High on each side of a press, an amplifier cabinet stands out in front of the beam that supports it. Two of these arms per cabinet carry the overhang. The datum is the beam's top front edge.

- The beam is a box section 50.8 mm high, with outer corners rounded to 9.5 mm.
- The cabinet's sheet steel base lies level with the beam's top. It reaches 272 mm forward, and the cabinet's front wall stands on it at 264 mm.
- A cabinet with its amplifier is estimated at 150 kg, with its centre of gravity 110 mm forward. Let the two arms take all of it.
- Strip feeders stand underneath, so nothing may hang more than 195 mm below the datum.
- The press shakes the cabinet at 48 full strokes a minute, or at 88 short ones.
- 80 arms a year.

Each arm takes half the cabinet, 150 × 9.81 / 2 = 736 N, at 110 mm: a bending moment of 81 N m at the beam.

A tapered rib, laser cut from 9.5 mm mild steel plate, is enough. It needs no folding, welds to both the beam and the cabinet's base, and is painted with them.

The arm is 264 mm long, so it ends under the cabinet's front wall and carries it directly. The base covers its tip by another 8 mm.

At the beam it is 40 mm deep, which ends just above the beam's lower rounded corner. The upper corner is rounded too, so 30.5 mm of the arm's end meet flat steel. There the stress is 81,000 / (9.5 × 30.5² / 6) = 55 MPa, which leaves a good margin for shaking.

Toward the tip the bending fades, and the depth falls to 10 mm. The arm stays far above the feeders' room.

CAD program (OpenSCAD, mm):

```openscad
// Outrigger.

$fn = 96;

PLATE_10 = 9.53;
AMPLIFIER_BOX = [865, 332, 1197];
BASE_GAP = 8;
SILL = [76.2, 50.8];

reach = SILL[0] - AMPLIFIER_BOX[1] - BASE_GAP;

module rib() {
    rotate([90, 0, 90])
        linear_extrude(height = PLATE_10, center = true)
            polygon([[0, 0], [reach, 0], [reach, -10], [0, -40]]);
}

rib();
```
